Three winding ends of a 480 V alternator meet at its neutral point, and one conductor must join them to the neutral output. All four terminals are M10 studs in a straight row. From the neutral output stud, the others stand at 34, 68 and 102 mm. The conductor lies on the flat tops of nuts, and a cable lug and a second nut clamp down on top of it at each stud.

The next metal along the row, the nut of a phase terminal, begins at 125 mm. Keep at least 8 mm of air to it. Any section may carry 120 A continuously, inside a closed sheet-metal box that gets warm. There is vibration from the engine, but no other load. One per generator, 600 a year.

A straight row on one level needs only a flat bar. I take copper ETP, 20 × 5 mm, sawn to length and drilled, with no tool to pay for.

Four 11 mm holes at 34 mm pitch pass the M10 studs with some play for the positions of the studs. The weakest section is across a hole: (20 − 11) × 5 = 45 mm², so 120 A gives 2.7 A/mm². Between holes it is 1.2 A/mm².

The bar runs 11 mm past the centres of the end holes and is 124 mm long. Its far end is then at 113 mm, which leaves about 12 mm of air to the phase terminal.

CAD program (OpenSCAD, mm):

```openscad
// Star link.

$fn = 96;

STUD_PITCH = 34;
LINK_W = 20;
BAR_T = 5;
CLEAR_10 = 11;
END = 11;
eps = 0.01;

// Joins the first stud to those so many pitches on.
module link(studs) {
    last = studs[len(studs) - 1];
    difference() {
        translate([-END, -LINK_W / 2, 0])
            cube([last * STUD_PITCH + 2 * END, LINK_W, BAR_T]);
        for (k = concat([0], studs))
            translate([k * STUD_PITCH, 0, -eps])
                cylinder(d = CLEAR_10, h = BAR_T + 2 * eps);
    }
}

link([1, 2, 3]);
```
